- Adjustable half of the hook that holds a balcony table on its handrail. It lies on the rail beside a fixed arm 28 mm high, and carries a leg behind the rail.
- Datum: the back of the hook's front upright; distances run backwards.
- The fixed arm has M6 threads at 26, 71 and 116 mm, 14 mm above the handrail. Two neighbouring ones are used at a time, with 18 mm washers.
- The leg's front face must reach every position from 110 to 180 mm, and must not turn.
- The leg is 18 x 18 mm. Its tenon, 13.8 x 8.8 mm and 23 mm long, is flush with its front face.
- A small steel brace in that corner takes a 3.5 x 16 screw upwards, 10 mm ahead of the leg.
- The rail pushes the leg backwards with up to 245 N, 20 mm below the arm.
- Wet and dry seasons; 20,000 a year, two to a table.

A slot on two bolts lets the arm slide but not turn, and needs no parts besides the bolts and their washers. The arm is an oiled acacia strip, 165 x 18 x 28 mm, as high as its neighbour.

The slot is 6.5 mm wide and 96 mm between the centres of its round ends. With bolts 45 mm apart, that gives 51 mm of slide. It is more than the 45 mm step between threads, so the two settings overlap and cover 104 to 200 mm without a gap.

The slot leaves 10.7 mm of wood above and below for the washers, and almost 15 mm at the front end. The push of 245 N acts 34 mm below the slot's centre line and bends this section to only about 4 MPa.

The leg's mortise is routed 24 mm deep from below. It leaves 4 mm above and 4 mm to the arm's end. The brace's screw has a 15 mm pilot, between mortise and slot and clear of both.

The part in FreeCAD (millimetres):

```python
"""Sliding arm, drawn upside down: +Z is its underside and +X its front end. The origin is the middle of the strip."""

import FreeCAD as App
import Part
from FreeCAD import Vector

STOCK = 18  # thickness of most strips
EDGE_R = 2
LEG_TENON = (23, 14, 9)  # flush with the inside of the hook
GLUE_GAP, GLUE_ROOM = 0.2, 1  # taken off a tenon's width and thickness; left under its tip
TENON_R = 2.5  # corners of tenon and mortise
PILOT_D = 2.5
PILOT_DEPTH = 15
ANGLE_HOLE_AT = 10
ARM_L = 165
ARM_H = 28
SLOT_W, ARM_SLOT_L, ARM_SLOT_END = 6.5, 96, 18  # M6 bolts run in it; lengths go to the centres of the round ends
ARM_SLOT_AT = (ARM_L - ARM_SLOT_L) / 2 - ARM_SLOT_END
ARM_PILOT_AT = STOCK + ANGLE_HOLE_AT - ARM_L / 2
LEG_TENON_Y = (STOCK - LEG_TENON[1] + GLUE_GAP) / 2
ARM_MORTISE_AT = (STOCK - ARM_L) / 2 + LEG_TENON_Y

length, width, thickness = LEG_TENON
depth = length + GLUE_ROOM
mortise = Part.makeBox(
    width, thickness, depth, Vector(ARM_MORTISE_AT - width / 2, -thickness / 2, ARM_H / 2 - depth)
)
upright = [e for e in mortise.Edges if abs(e.tangentAt(e.FirstParameter).z) > 0.9]
mortise = mortise.makeFillet(TENON_R, upright)

x1 = ARM_SLOT_AT - ARM_SLOT_L / 2
x2 = ARM_SLOT_AT + ARM_SLOT_L / 2
r = SLOT_W / 2
y = -STOCK / 2
slot_wire = Part.Wire([
    Part.LineSegment(Vector(x1, y, -r), Vector(x2, y, -r)).toShape(),
    Part.Arc(Vector(x2, y, -r), Vector(x2 + r, y, 0), Vector(x2, y, r)).toShape(),
    Part.LineSegment(Vector(x2, y, r), Vector(x1, y, r)).toShape(),
    Part.Arc(Vector(x1, y, r), Vector(x1 - r, y, 0), Vector(x1, y, -r)).toShape(),
])
slot = Part.Face(slot_wire).extrude(Vector(0, STOCK, 0))

pilot = Part.makeCylinder(PILOT_D / 2, PILOT_DEPTH, Vector(ARM_PILOT_AT, 0, ARM_H / 2), Vector(0, 0, -1))

arm = Part.makeBox(ARM_L, STOCK, ARM_H, Vector(-ARM_L / 2, -STOCK / 2, -ARM_H / 2))
arm = arm.makeFillet(EDGE_R, arm.Edges)
arm = arm.cut(mortise).cut(slot).cut(pilot)

result = arm
Part.show(result)
```
